Background: the last link of a drone's camera gimbal. It turns with the tilt motor and holds the camera.

Requirements, from the point where the gimbal's axes meet (x aft, y to the right, z up):
- Tilt motor on the left: output face at y = -39, 42 mm across, axis along y, M3 threads at z = ±13, hollow shaft of 10 mm that brings the camera's lead.
- Camera: 306 g, 68 wide (y = ±34) and 74 high (z = ±37), long edges chamfered 10 mm, centre of mass at x = -10. M3 threads, 7 mm deep, in its underside at x = 0, y = -16 and 0.
- The camera goes in after the cradle is on the motor, and its side lies close against the cradle.
- A 12 g landing: 36 N on the camera.
- The right side of the camera stays free.
- 40 a year, outdoors.

With the motor on one side and the threads underneath, an L is enough: a side wall and a short floor. It is printed in PA12, which keeps the turning mass low.

The space between motor face and camera is 5 mm, and the wall fills it. It widens to a disc of 42 mm on the motor, with a 12 mm bore for the lead. The motor screws go in first, from the camera's side, so their heads sit in 2 mm recesses and the camera lies flat over them.

The floor is 4 mm thick and 26 wide, and ends at y = 8, just past the second camera screw. A sloped fillet in the corner follows the camera's chamfer with 1.4 mm to spare and stiffens the L where it bends.

At 12 g the floor sees 36 N x 26 mm = 0.94 N·m beside the fillet. Over 69 mm³ that is 14 MPa, under a third of what printed PA12 bears.

The model, in FreeCAD:

```python
"""Camera cradle."""

import FreeCAD as App
import Part
from FreeCAD import Vector

CLEAR = {3: 3.4, 4: 4.5, 5: 5.5, 6: 6.6, 8: 9}  # ISO 273 medium
GIMBAL_MOTOR = (42, 26)
GIMBAL_BORE = 10
GIMBAL_SCREWS = [(0, -13), (0, 13)]
CAMERA = (105, 68, 74)
CRADLE_SIDE = 5
CAMERA_SCREWS = [(0, -16), (0, 0)]

XY = App.Placement()
XZ = App.Placement(Vector(0, 0, 0), App.Rotation(Vector(1, 0, 0), 90))  # normal -y


def cylinders(d, start, end, spots, plane):
    normal = plane.Rotation.multVec(Vector(0, 0, 1))
    return [
        Part.makeCylinder(d / 2, abs(end - start), plane.multVec(Vector(u, v, min(start, end))), normal)
        for u, v in spots
    ]


def boss(shape, d, start, end, spots=((0, 0),), plane=XY):
    return shape.multiFuse(cylinders(d, start, end, spots, plane)).removeSplitter()


def hole(shape, d, start, end, spots=((0, 0),), plane=XY):
    return shape.cut(cylinders(d, start, end, spots, plane))


def motor_pad(shape, start, end, plane):
    """The seat of a gimbal motor."""
    shape = boss(shape, GIMBAL_MOTOR[0], start, end, plane=plane)
    shape = hole(shape, CLEAR[3], start, end, GIMBAL_SCREWS, plane)
    return hole(shape, GIMBAL_BORE + 2, start, end, plane=plane)


side, floor = CAMERA[1] / 2, CAMERA[2] / 2
points = [
    (-side - CRADLE_SIDE, -12),
    (-side - CRADLE_SIDE, -floor - 4),
    (8, -floor - 4),
    (8, -floor),
    (8 - side, -floor),
    (-side, 8 - floor),
    (-side, -12),
]
profile = Part.makePolygon([Vector(-13, y, z) for y, z in points + points[:1]])
cradle = Part.Face(profile).extrude(Vector(26, 0, 0))

# the rounded outer corner under the motor
corner = Vector(0, -side - CRADLE_SIDE, -floor - 4)
cradle = cradle.makeFillet(6, [e for e in cradle.Edges if e.CenterOfMass.distanceToPoint(corner) < 0.01])

cradle = motor_pad(cradle, side, side + CRADLE_SIDE, XZ)
cradle = hole(cradle, 6.4, side, side + 2, GIMBAL_SCREWS, XZ)
cradle = hole(cradle, CLEAR[3], -floor - 4, -floor, CAMERA_SCREWS)

result = cradle.removeSplitter()
Part.show(result)
```
